A plastic cable tube passes through the belt case in a welding arm's elbow. Dust must not enter the case where the tube's flange is screwed to the case's cover. This part seals that joint.

- Tube: 61 mm outside, with a flat flange 84 mm across.
- Cover: flat, with a 61.3 mm hole for the tube.
- Four M4 screws pass through the joint on a 73 mm circle.
- The faces stand 0.8 mm apart when screwed down.
- Nothing moves in the joint. Traces of grease may reach it.
- 500 are needed a year.
- The tube may be taken off its cover for service, and the seal should then go back on.

Two flat faces with four screws need only a flat ring. I cut it on a steel-rule die from 1 mm NBR sheet, which stands grease. At a gap of 0.8 mm the rubber is squeezed by 20%.

The ring follows the flange at 84 mm outside and the cover's hole at 61.3 mm inside, so it seals over the full width and does not rub on the tube.

The screw holes are 4.5 mm, enough for M4 screws to pass without dragging the rubber. They leave 3.2 mm of rubber to the outer rim and 3.6 mm to the inner one, so the ring seals past each screw on both sides and does not tear when it is lifted off.

CAD program (CadQuery, mm):

```python
"""J4 tube gasket."""

import cadquery as cq

PASSAGE = 57
GASKET = 1

J4_TUBE_FLANGE = (84, 4)
J4_TUBE_D = PASSAGE + 4

result = (
    cq.Workplane("XY")
    .circle(J4_TUBE_FLANGE[0] / 2)
    .circle((J4_TUBE_D + 0.3) / 2)
    .extrude(GASKET)
    .faces(">Z")
    .workplane(origin=(0, 0, GASKET))
    .polarArray(73 / 2, 0, 360, 4)
    .hole(4.5)
)
```
